When a robot's arm overruns, two rubber-like buffers behind its shoulder must catch it, and this part holds them. From the shoulder axis, a 12 mm steel post begins 113 mm to the rear; 129 mm to the rear it has holes for M10 screws at 20 below and 2 above the axis, and for 10 mm dowels at 42 below and 24 above. Both buffers are 30 mm across with M8 × 10 studs, are centred 92 mm out, and have their middle 2.5 mm off the post's mounting face on its free side: the 30 mm high one faces down and ends on a ray 15 degrees below level, the 20 mm high one faces up and ends 31 mm above a ray that rises 11 degrees. They pass on 15 and 14 kN, a reducer case fills the space within 73 mm of the axis, and 300 are needed a year.

The outline is flat and the loads are high, so I cut it from 25 mm S355 plate by laser and mill the rest.

The buffers' middle lies almost at the post's face, so the block is stepped. Its leg is thinned to 15 mm where it laps the post, and the full thickness goes on past the post's edge. The blow then acts 8.5 mm from the post's mid-plane. An unstepped block on the same face would put it 18.5 mm away.

Dowels take the blows, and the screws only clamp. At 15 kN the force passes 35 mm from the dowels' centre. With 66 mm between them, the worse one carries about 12 kN, or 156 MPa in shear.

The nose stays more than 75 mm from the axis, clear of the reducer. Each buffer has a flat seat square to its blow, with an M8 thread 12 deep.

The part in CadQuery (millimetres):

```python
"""Shoulder stop."""

import math
import cadquery as cq

SHOULDER_OUT = 115  # waist axis to shoulder axis
SHOULDER_HIGH = 512
PITCH = {2.5: 0.45, 3: 0.5, 4: 0.7, 5: 0.8, 6: 1, 8: 1.25, 10: 1.5, 14: 2}
TAP_DRILL = {3: 2.5, 4: 3.3, 5: 4.2, 6: 5, 8: 6.8, 10: 8.5}
SHEAR_SEAT = 9.98
RV_SEAT = 56
PEDESTAL_HIGH = 308
RING_T = 10
WAIST_OUTPUT = PEDESTAL_HIGH + RING_T
RECESS = 11  # the waist reducer's flange lies this deep in the turret's underside
TURRET_Z = WAIST_OUTPUT + RV_SEAT - RECESS
AXIS_Z = SHOULDER_HIGH - TURRET_Z
BUFFER_D, BUFFER_HIGH, BUFFER_STUD, BUFFER_REACH = 30, 30, 8, 10
SHOULDER_BUFFER_R = 92
STOP_SEATS = [(-15, BUFFER_HIGH), (11, 11)]  # each runs along a ray from the shoulder's axis, so far above it
STOP_T, STOP_STEP, STOP_NOSE, STOP_LEG = 25, 10, 76, (30, 95, 186)  # the block is stepped to lie on the post; its leg's back, foot and top
STOP_BOLTS, STOP_DOWELS = [(14, 129), (14, 151)], [(14, 107), (14, 173)]
POST_FRONT = -2


def polar(radius, degrees):
    return radius * math.cos(math.radians(degrees)), radius * math.sin(math.radians(degrees))


def on_seat(seat, along):
    """A point of one of the stop's two seats."""
    turn, above = seat
    c, s = polar(1, turn)
    return along * c - above * s - SHOULDER_OUT, along * s + above * c + AXIS_Z


def stop_outline():
    """The shoulder's stop: a nose between its two buffers, and the leg that is bolted to the post."""
    (under, over), (back, foot, top) = STOP_SEATS, STOP_LEG
    noses = [on_seat(seat, math.sqrt(STOP_NOSE**2 - seat[1] ** 2)) for seat in STOP_SEATS]
    corner, far = (on_seat(seat, SHOULDER_BUFFER_R + BUFFER_D / 2 + 3) for seat in (under, over))
    return [(*noses[0], 1), (*corner, 2), (corner[0], foot, 4), (back, foot, 4), (back, top, 4), far, (*noses[1], 1)]


BUFFER_SEATS = [
    cq.Plane(origin=(*on_seat(seat, SHOULDER_BUFFER_R), STOP_T / 2), xDir=(0, 0, 1), normal=(*polar(1, seat[0] + way * 90), 0))
    for seat, way in zip(STOP_SEATS, (-1, 1))
]
STOP_SHOULDER = POST_FRONT - 1


def make_shoulder_stop():
    """Its back lies on z = 0, and the post's face on z = 10. The shoulder's axis is at x = -115, y = 149; x runs to the rear, y up."""
    points = stop_outline()
    stop = cq.Workplane("XY").polyline([p[:2] for p in points]).close().extrude(STOP_T)
    for u, v, radius in [p for p in points if len(p) > 2]:
        stop = stop.edges(cq.selectors.NearestToPointSelector((u, v, STOP_T / 2))).fillet(radius)

    step = cq.Workplane("XY", origin=(STOP_SHOULDER, AXIS_Z, 0)).box(
        2 * STOP_LEG[0], AXIS_Z, STOP_STEP, centered=(False, True, False)
    )
    stop = stop.cut(step)

    front = cq.Workplane("XY", origin=(0, 0, STOP_T))
    stop = stop.copyWorkplane(front).pushPoints(STOP_BOLTS).hole(10)
    stop = stop.copyWorkplane(front).pushPoints(STOP_DOWELS).hole(SHEAR_SEAT)

    # Blind threads, drilled two pitches deeper.
    depth = BUFFER_REACH + 2
    for place in BUFFER_SEATS:
        seat = cq.Workplane(place)
        stop = stop.copyWorkplane(seat).pushPoints([(0, 0)]).hole(BUFFER_STUD, depth)
        stop = stop.copyWorkplane(seat).pushPoints([(0, 0)]).hole(TAP_DRILL[BUFFER_STUD], depth + 2 * PITCH[BUFFER_STUD])
    return stop


result = make_shoulder_stop()
```
